Where the supply cable enters a robot's foot, an M20 x 1.5 cable gland has to be held under a horizontal web. The gland is made up on the bench and then offered up from below, so it needs a carrier of its own. Taking the web's underside as datum: the web has a 22 mm hole in the middle and two M4 threads opposite each other on a 38 mm circle. The gland's thread is 6 mm long and its hexagon measures 24 mm across flats. The gland also grips the cable's screen and must have metallic contact with its carrier. Someone may trip over the cable and pull with 200 N. Indoors, dusty; 1,200 a year.

A plain turned disc does this. It is 46 mm across, which leaves 1.75 mm of metal outside the two 4.5 mm screw holes, and 4 mm thick. That gives the gland 2.7 turns of thread, and the remaining 2 mm of its thread stand free in the web's 22 mm hole.

The pull is small: 200 N on two M4 screws is 11 MPa. The hexagon's corners reach 13.9 mm from the centre and the M4 button heads begin at 15.2, so the gland clears the screws. The 1.3 mm between them is too little for a spanner's jaw, so the gland is tightened in the plate on the bench, before the screws go in.

I use 6061-T6 and leave it bare, because an anodised thread would insulate the screen. The outer lower edge gets a 0.5 mm chamfer.

The model, in CadQuery:

```python
"""Gland plate."""

import cadquery as cq

CLEAR = {2: 2.4, 2.5: 2.9, 3: 3.4, 4: 4.5, 5: 5.5, 6: 6.6, 8: 8.5}
LEAD = 0.5
GLAND_THREAD = 20
GLAND_PLATE = 23
GLAND_PLATE_THICK = 4
GLAND_SCREWS = 19

plate = (
    cq.Workplane("XY")
    .circle(GLAND_PLATE)
    .extrude(-GLAND_PLATE_THICK)
    .faces("<Z")
    .edges()
    .chamfer(LEAD)
)

result = (
    plate.faces(">Z")
    .workplane(origin=(0, 0, 0))
    .hole(GLAND_THREAD)
    .polarArray(GLAND_SCREWS, 120, 360, 2)
    .hole(CLEAR[4])
)
```
